Two joints in a welding gun's closing drive need the same pin, 120 a year in all.

In both, two aluminium plates 12 mm thick stand 42 mm apart, with 20 mm holes in line. Datum is the outer face of the first plate; the second one's outer face lies at 66 mm. In the first joint a rod's ball, 25 mm wide with a 20 mm bore, sits midway with loose spacers beside it. In the second a solid block fills the gap, and its bore of 19.94 mm should grip the pin.

The rod pushes with 8 kN across the pin at every weld. The ball does the swivelling, so the pin need not turn. It goes in from one side, must not creep out under vibration, and must come out again for service.

Taking the 8 kN as a point load at mid-span, with the plates' centres 54 mm apart, the bending moment is 4 kN x 27 mm = 108 N m. On a 20 mm pin that is about 138 MPa, repeated at every spot. 42CrMo4 carries it with a good margin.

The shank is 19.97 mm: it slides into the 20 mm holes and is 0.03 mm oversize in the block's bore, so one pin serves both joints.

A head 44 mm across and 8 mm thick stops it against the first plate. Behind the second plate a groove of 19 mm diameter, 1.3 mm wide, takes a standard circlip. It starts at 66.3 mm, which leaves 0.3 mm for the plates' tolerances. The groove lies outside the loaded length and does not weaken it. The shank ends at 70.3 mm with a small chamfer for entry. It is all turned in line, from bar.

The part in build123d (millimetres):

```python
"""Lever pin."""

from build123d import *

LEAD = 0.5  # lead-in chamfer of seats, spigots and shaft ends
PLATE_T, CORE_T, INSULATOR_T = 12, 14, 2
ARM_SIDE = CORE_T / 2 + PLATE_T
LEVER_T = 12
EYE_D = 20


def spot(frame, x=0, y=0, z=0):
    return (frame * Pos(x, y, z)).position


def way(frame, x=0, y=0, z=0):
    return spot(frame, x, y, z) - frame.position


def outline(corners):
    """A face through corners (x, y) or (x, y, radius)."""
    with BuildSketch() as sketch:
        Polygon(*[corner[:2] for corner in corners], align=None)
        for corner in corners:
            if len(corner) > 2:
                fillet(sketch.vertices().sort_by_distance((*corner[:2], 0))[0], corner[2])
    return sketch.sketch


def turned(profile, at=Pos(), mode=Mode.ADD):
    """Revolves (radius, z) corners about z."""
    revolve(at * Plane.XZ.location * outline(profile), Axis(at.position, way(at, z=1)), mode=mode)


def ring(bore, outside, z0, z1, edge=0):
    """The profile of a sleeve, its outer edges broken."""
    r = outside / 2
    return [(bore / 2, z0), *([(r - edge, z0), (r, z0 + edge), (r, z1 - edge), (r - edge, z1)] if edge else [(r, z0), (r, z1)]), (bore / 2, z1)]


LEVER_IN = ARM_SIDE + INSULATOR_T
LEVER_OUT = LEVER_IN + LEVER_T
EYE_PIN = EYE_D - 0.03
CIRCLIP_GROOVE = (19, 1.3)  # DIN 471, 20 x 1.2
LEVER_PIN_CLIP = 2 * LEVER_OUT + 0.3
LEVER_PIN_SIDE = [(20, -8), (22, -6), (22, 0), (EYE_PIN / 2, 0), (EYE_PIN / 2, LEVER_PIN_CLIP + 3.5), (EYE_D / 2 - LEAD, LEVER_PIN_CLIP + 4)]

with BuildPart() as pin:
    turned([(0, LEVER_PIN_SIDE[0][1]), *LEVER_PIN_SIDE, (0, LEVER_PIN_SIDE[-1][1])])
    turned(ring(CIRCLIP_GROOVE[0], EYE_D + 2, LEVER_PIN_CLIP, LEVER_PIN_CLIP + CIRCLIP_GROOVE[1]), mode=Mode.SUBTRACT)

result = pin.part
```
